- Holds a 9 V block across a robot's head; a hand must free it without tools.
- Datum: trunk's middle, top of two bars; x right, y back, z up.
- Bars: 6 wide, 8 high, at x ±17, between plates at y ±16. The cradle goes on along y before the front plate.
- Battery: rests on the bars, snaps at the left. Case up to 46.4 long, 26.5 wide, 15.5 to 17.5 high; right end at x 20.8.
- Pressing on its clip: 30 N to the right.
- Below: a servo, x ±10, y -16 to 7, up to z -4.2. Its nut, on the front plate at x 1.8 to 8.2, y -16 to -13.6, stands up to z 3.5.
- Right: a circuit board at x 23.5, 1.6 thick. Its parts (y -1 to 9, z 9 to 15) need 1.7 mm. Its 2.7 mm hole at y 9.5, z 5 needs something to stop it turning. Leads reach it at z 19.
- One a year.

Hooks, a spring latch and a peg in one piece suit printing in nylon powder, and PA12 bends without cracking.

The bay is 27 x 18 mm, 0.25 mm clear at each side of the largest battery and 0.5 mm above it. Webs 3 mm thick drop between the bars and hook 3.75 mm under them. An arch 21 mm wide, up to z 4.5, clears servo and nut.

The right wall is 2 mm thick and stops at z 17, under the leads. A pocket 1.1 mm deep gives the board's parts 1.8 mm. As a 27 mm beam, the wall sees 30 x 27 / 8 = 101 N mm, or 19 MPa if only the 8 mm below the pocket carry it. A 2.4 mm peg enters the board's hole.

The latch is a roof tongue, 10 mm wide and 1.5 mm thick, with its barb 46.9 mm from the wall, 0.5 mm clear of the longest case. The barb hangs 3.2 mm, so it catches even a 15.5 mm battery by 0.7 mm. Lifting it 2.7 mm for the highest strains the root by about 1 %.

The model, in CadQuery:

```python
"""Battery cradle. Slides onto the upper spacers and hooks under them. The battery goes in along +x up to the end wall, and the latch drops behind it."""

import cadquery as cq

SIDES = (-1, 1)  # left and right, as seen from the front
THICK_SHEET = 5
LAMINATE = 1.6
LEAD_IN = 0.3
WASHER = 0.5
TILT_Z = 64.5
SERVO_W = 20
SERVO_PLAY = 0.4
LEG_GAP = SERVO_W + SERVO_PLAY
LEG_Y = LEG_GAP / 2 + THICK_SHEET
HIP_PLAY = 0.6  # end play of the robot's legs, which turn between the two plates
HIP_SLEEVE_L = 2 * LEG_Y + HIP_PLAY
TRUNK_W = 40
INNER_Y = HIP_SLEEVE_L / 2 + WASHER  # the plates' inner faces
SPACER_W = 6
SPACER_H = 8
SPACER_X, SPACER_ROWS = (TRUNK_W - SPACER_W) / 2, (TILT_Z, 94.5)
SHOULDER_Z = SPACER_ROWS[1]
NECK_L = 1.5
FLANGE_L = 2
CELL_CASE = 46.4
CELL_W = 26.5
CELL_H = 17.5
CELL_END_X = 20.8
CELL_Y = 1
BAY_PLAY, ROOF_T, ROOF_END_X = 0.25, 1.5, 12
BAY_Y, BAY_H, CRADLE_Y = CELL_W / 2 + BAY_PLAY, CELL_H + 2 * BAY_PLAY, INNER_Y - BAY_PLAY
CRADLE_Z = SHOULDER_Z + SPACER_H / 2
STOP_T, STOP_H = 2, 17  # the end wall takes the push on the clip
STOP_POCKET, STOP_POCKET_AT = (1.1, 11, 10), (4, 8)  # clears the fuse and the diode
HOOK_L, HOOK_W, HOOK_T = 4, 3, 3  # under each spacer
ARCH_W, ARCH_H = 21, 4.5  # passes the tilt servo and its upper nut
LATCH_W, LATCH_SLOT = 10, 4.5  # a tongue of the roof, rooted at x = 0
BARB_H, BARB_LAND, BARB_RAMP = 3.2, 0.5, 3.5  # catches the lowest block, 15.5, by 0.7
BARB_X = CELL_END_X - CELL_CASE - 2 * BAY_PLAY  # clear of the longest case, with the print's scatter at wall and barb
LATCH_TIP_X = BARB_X - BARB_LAND - BARB_RAMP
PEG_D = 2.4
PEG_BEHIND = 9.5
PEG_ABOVE = 9
FUSE_BOARD_X = TRUNK_W / 2 + NECK_L + FLANGE_L  # the side that carries the parts

left, right, top = -TRUNK_W / 2, CELL_END_X + STOP_T, BAY_H + ROOF_T
web, under = SPACER_X - SPACER_W / 2 - BAY_PLAY, -SPACER_H - BAY_PLAY
hook, bottom = web + HOOK_L, under - HOOK_T
corner = (False, True, False)

cradle = (
    cq.Workplane("XZ")
    .polyline([
        (left, top), (left, 0), (-web, 0), (-web, under), (-hook, under), (-hook, bottom),
        (hook, bottom), (hook, under), (web, under), (web, 0), (right, 0), (right, top),
    ])
    .close()
    .extrude(CRADLE_Y, both=True)
)
bay = cq.Workplane(origin=(left, CELL_Y, 0)).box(CELL_END_X - left, 2 * BAY_Y, BAY_H, centered=corner)
between_hooks = cq.Workplane(origin=(left, 0, bottom)).box(TRUNK_W, 2 * (CRADLE_Y - HOOK_W), -bottom, centered=corner)
cradle = cradle.cut(bay).cut(between_hooks)

mouth = cq.selectors.BoxSelector(
    (left - 0.01, CELL_Y - BAY_Y - 0.01, 0.01),
    (left + 0.01, CELL_Y + BAY_Y + 0.01, top - 0.01),
)
cradle = cradle.edges(mouth).chamfer(LEAD_IN)

# open over the end wall, for the leads
lead_gap = cq.Workplane(origin=(ROOF_END_X, CELL_Y, STOP_H)).box(right - ROOF_END_X, 2 * BAY_Y, top - STOP_H, centered=corner)
stop_pocket = cq.Workplane(origin=(right - STOP_POCKET[0], *STOP_POCKET_AT)).box(*STOP_POCKET, centered=corner)
arch = cq.Workplane(origin=(0, -CRADLE_Y, bottom)).box(ARCH_W, CRADLE_Y, ARCH_H - bottom, centered=(True, False, False))
latch_slots = (
    cq.Workplane("XY", origin=(0, 0, BAY_H))
    .pushPoints([(left, s * (LATCH_W + LATCH_SLOT) / 2) for s in SIDES])
    .slot2D(-2 * left, LATCH_SLOT)
    .extrude(ROOF_T)
)
cradle = cradle.cut(lead_gap).cut(stop_pocket).cut(arch).cut(latch_slots)

root = left + LEAD_IN
latch = (
    cq.Workplane("XZ")
    .polyline([
        (root, top), (LATCH_TIP_X, top), (LATCH_TIP_X, BAY_H), (BARB_X - BARB_LAND, BAY_H - BARB_H),
        (BARB_X, BAY_H - BARB_H), (BARB_X, BAY_H), (root, BAY_H),
    ])
    .close()
    .extrude(LATCH_W / 2, both=True)
)
peg = (
    cq.Workplane("YZ", origin=(right, PEG_BEHIND, SHOULDER_Z + PEG_ABOVE - CRADLE_Z))
    .circle(PEG_D / 2)
    .extrude(FUSE_BOARD_X + LAMINATE + LEAD_IN - right)
    .faces(">X")
    .edges()
    .chamfer(LEAD_IN)
)

result = cradle.union(latch).union(peg)
```
